- Protects a servo's lead where it leaves the case, and keeps dust out of the exit.
- Datum: outer face of the case's end wall, at the centre of the lead.
- The lead is three PVC wires of 1.2 mm side by side, 3.6 x 1.2 mm in all. It is threaded through before soldering.
- The wall is 1.2 mm thick. Its notch is 4.9 mm wide and 2.8 mm high, open at the bottom until a flat-rimmed cover closes it.
- Inside, a rib on the cover starts 2.6 mm behind the datum.
- Loads: a 10 N pull, and repeated bending as the car is serviced.
- Must be flexible enough to pass a tight chassis opening with the servo.
- One per servo, 100,000 a year.

The exit has to grip, seal and bend, so the piece is a soft TPE moulding. It parts along its middle plane, and a slide forms the slot for the lead.

The neck fills the notch's width but is 3.1 mm high in a 2.8 mm opening. Closing the cover squeezes it 0.3 mm onto the wires and shuts the gap. The slot is 0.1 mm smaller than the lead each way, so it grips even before that.

Inside the wall a flange of 5.9 x 4.4 x 0.8 mm overlaps the notch by 0.5 mm at each side and 0.8 mm above and below. It stops the sleeve from following a pull; the 10 N are to be tested.

Outside, the sleeve runs 5.6 mm along the lead and tapers from 5.6 x 3.2 to 5.0 x 2.4 mm. It grows softer towards its tip, which spreads the bend instead of creasing the wires at the wall.

The part in build123d (millimetres):

```python
"""Strain relief. Along x, from the outer face of the end wall."""

from build123d import *

low_wall = 1.2
low_seam_z = 2.9
lip_play = 0.05
wire_d = 1.2
lead_z = 4.3
sleeve_l, sleeve_root, sleeve_tip, sleeve_r = 5.6, (5.6, 3.2), (5.0, 2.4), 0.4
notch_w, notch_h = 4.9, 2 * (lead_z - low_seam_z)  # in the end wall
neck_squeeze, slot_squeeze = 0.3, 0.1  # the cover presses the neck onto the lead
flange_w, flange_h, flange_t = 5.9, 4.4, 0.8  # it catches behind the end wall on all four sides

with BuildPart() as sleeve:
    for x, (width, height) in ((0, sleeve_root), (sleeve_l, sleeve_tip)):
        with BuildSketch(Plane.YZ.offset(x)):
            RectangleRounded(width, height, sleeve_r)
    loft(ruled=True)
    fillet(sleeve.edges().group_by(Axis.X)[-1], 0.2)
    # Neck and inner flange
    groove = low_wall + lip_play
    with BuildSketch(Plane.YZ):
        Rectangle(notch_w, notch_h + neck_squeeze)
    extrude(amount=-groove)
    with BuildSketch(Plane.YZ.offset(-groove)):
        RectangleRounded(flange_w, flange_h, sleeve_r)
    extrude(amount=-flange_t)
    with BuildSketch(Plane.YZ):
        SlotOverall(3 * wire_d - slot_squeeze, wire_d - slot_squeeze)
    extrude(amount=sleeve_l, both=True, mode=Mode.SUBTRACT)

result = sleeve.part
```
